Magnetron cathodes use up 400 consumable discs a year, each holding one at a time, to coat wafers with aluminium carrying about 1% silicon; low price matters. Take the disc's axis and its back as datums: the back beds on graphite foil over a live copper plate at 35 °C, and four M8 screws enter it by 12 to 14 mm at 90° spacing on an 85 mm circle, each pulling 1.5 kN and free to shift 0.5 mm sideways. Around it stands an earthed shield with a 106 mm bore, whose side gap must stay between 1.5 and 3 mm, and a 75 mm opening that must not expose any holes; the front may lie up to 25 mm from the back, must survive a wear trough 15 mm deep with 4 mm left, and takes 1,200 W in a vacuum of 1e-7 mbar.

Sideways shift sets the diameter: at 101.6 mm the shield gap runs from 1.7 to 2.7 mm. The wear trough needs 19 mm of metal; 22.5 mm leaves 7.5 mm behind it and stays inside the 25 mm limit.

The disc is turned from sputtering-grade aluminium alloyed with 1% silicon by weight, because the coating takes its silicon from the disc. Wrought 1050-H14, a stock grade, costs less and conducts slightly better, but its silicon is at most 0.25%: it would miss the 1% asked for by at least 0.75 percentage points and couldn't be used for these wafers.

M8 threads run 16 mm deep from the back, 2 mm past the longest screw. A 6.8 mm bore continues to the front, because a blind hole would trap gas. The front mouths are 8.6 mm across, so their inner edges lie 38.2 mm from the axis, or 37.7 mm after the shift, just outside the opening's 37.5 mm radius.

The back is flat and bare to pass heat and current. Its 9 mm countersinks keep raised thread edges off the foil.

The part in FreeCAD (millimetres):

```python
"""Target. One-piece target: the cooled back on z = 0, the sputter face on top."""

import math

import FreeCAD as App
import Part
from FreeCAD import Vector

# Stock: sputtering-grade aluminium with 1% silicon by weight; 1050 holds too little
TARGET_D = 101.6
THICKNESS = 22.5
RIM_CHAMFER = 0.4
HOLE_COUNT = 4
BOLT_CIRCLE = 85
FIRST_HOLE_ANGLE = 45
THREAD_D = 8  # ISO 261 M8, tapped from the back
THREAD_DEPTH = 16  # the screws enter 12 to 14
BACK_MOUTH_D = 9  # keeps the first thread off the cooling plate
HOLE_D = 6.8  # the tap drill runs right through and vents the thread
COUNTERBORE_D = 7.5  # a relief at the vent's mouth, not a seat for a screw head
COUNTERBORE_DEPTH = 2
MOUTH_ANGLE = 90
FACE_MOUTH_D = 8.6

# Disc; its back is plain and flat to pass heat and current
disc = Part.makeCylinder(TARGET_D / 2, THICKNESS)
rims = [e for e in disc.Edges if isinstance(e.Curve, Part.Circle)]
disc = disc.makeChamfer(RIM_CHAMFER, rims)

mouth_slope = math.tan(math.radians(MOUTH_ANGLE / 2))
face_mouth_depth = (FACE_MOUTH_D - COUNTERBORE_D) / 2 / mouth_slope
back_mouth_depth = (BACK_MOUTH_D - THREAD_D) / 2 / mouth_slope

# Half section of one hole, from the sputter face down to the back
profile = [
    # Stepped, chamfered holes in the sputter face
    Vector(0, 0, THICKNESS),
    Vector(FACE_MOUTH_D / 2, 0, THICKNESS),
    Vector(COUNTERBORE_D / 2, 0, THICKNESS - face_mouth_depth),
    Vector(COUNTERBORE_D / 2, 0, THICKNESS - COUNTERBORE_DEPTH),
    Vector(HOLE_D / 2, 0, THICKNESS - COUNTERBORE_DEPTH),
    Vector(HOLE_D / 2, 0, THREAD_DEPTH),
    # Countersunk threads in the back
    Vector(THREAD_D / 2, 0, THREAD_DEPTH),
    Vector(THREAD_D / 2, 0, back_mouth_depth),
    Vector(BACK_MOUTH_D / 2, 0, 0),
    Vector(0, 0, 0),
]
section = Part.Face(Part.makePolygon(profile + profile[:1]))
hole = section.revolve(Vector(0, 0, 0), Vector(0, 0, 1), 360)
hole.translate(Vector(BOLT_CIRCLE / 2, 0, 0))

holes = [
    hole.rotated(Vector(0, 0, 0), Vector(0, 0, 1), FIRST_HOLE_ANGLE + i * 360 / HOLE_COUNT)
    for i in range(HOLE_COUNT)
]
target = disc.cut(holes)

result = target
Part.show(result)
```
